I need the piece that seats a drone's motor on its round boom. Take the motor axis as datum, x outward along the boom.

The motor foot is 38 mm across, with four M3 threads on a 25 mm circle, at 45° to the boom. A 5 mm shaft end with a 7 mm clip sticks out 2 mm below the foot. Three leads come down in a sleeve of 10.2 × 4.2 mm, centred at x = 9.8, its long side across the boom. The sleeve fills one of four slots of that size in the foot, 90° apart and all 9.8 mm from the axis; the motor draws cooling air through the other three. Below are two clamp blocks, each 8 mm along the boom and 38 mm across, centred at x = ±17. Their M3 bolts stand at y = ±15 and have their heads on the motor's side. The boom's top lies 2 mm below the blocks' upper faces.

Thrust is up to 34 N upward and torque 0.68 N m. Outdoors, dry. 120 a year.

Everything here is a hole pattern in one plane, so this is a flat laser-cut piece of 6061, anodised.

It is 2 mm thick, so the shaft end finishes flush with the underside and stays clear of the boom. Strength doesn't set the thickness: thrust lifts the plate off the blocks, so the clamp bolts hold it, 8.2 mm outside the foot screws. Half the thrust, 17 N, makes that 139 N mm, and about 9 MPa in the 23 mm of width that the foot screw holes and the lead slot leave.

The outline is 44 × 40 mm with 5 mm corners. That covers the tops of both clamp blocks and leaves 3.3 mm of metal outside each clamp bolt hole. A 9.5 mm centre hole clears the turning clip by 1.25 mm all round. The lead slot matches the sleeve and leaves 2.1 mm to the nearest foot screw hole. All eight screw holes are 3.4 mm. The foot screws enter from below, and their heads fit in the 26 mm gap between the blocks.

Three more slots of 10.2 × 4.2 mm, the lead slot repeated at 90°, 180° and 270° about the motor axis, lie under the foot's three open cooling slots. Without them the plate would cover those, and the motor could overheat. Air comes in from both sides of the boom, through the gap between the blocks. These slots too leave 2.1 mm to the foot screw holes, and the 22 mm of width left across the motor axis keeps the stress near 9 MPa.

The model, in OpenSCAD:

```openscad
// Motor plate.

$fn = 96;

PLATE = 2;
M3_HOLE = 3.4;
CLAMP_BOLT = 15; // each side of the boom
TIP_CLAMP = 17; // each side of the motor
MOTOR_PLATE = [44, 40, 5]; // length, width, corner radius
CLIP_RELIEF = 9.5;
LEAD_X = 9.8;
LEAD_SLOT = [10.2, 4.2]; // one for the leads, and three alike for cooling air
FOOT_CIRCLE = 25;

module rounded_rectangle(size) {
    offset(r = size[2])
        square([size[0] - 2 * size[2], size[1] - 2 * size[2]], center = true);
}

// Overall length along y
module slot(size) {
    hull()
        for (y = [-1, 1])
            translate([0, y * (size[0] - size[1]) / 2])
                circle(d = size[1]);
}

module foot_screws() {
    for (k = [0:3])
        rotate(45 + 90 * k)
            translate([FOOT_CIRCLE / 2, 0])
                circle(d = M3_HOLE);
}

module tip_bolts() {
    for (x = [-1, 1], y = [-1, 1])
        translate([x * TIP_CLAMP, y * CLAMP_BOLT])
            circle(d = M3_HOLE);
}

linear_extrude(height = PLATE)
    difference() {
        rounded_rectangle(MOTOR_PLATE);
        circle(d = CLIP_RELIEF);
        for (k = [0:3])
            rotate(90 * k)
                translate([LEAD_X, 0])
                    slot(LEAD_SLOT);
        foot_screws();
        tip_bolts();
    }
```
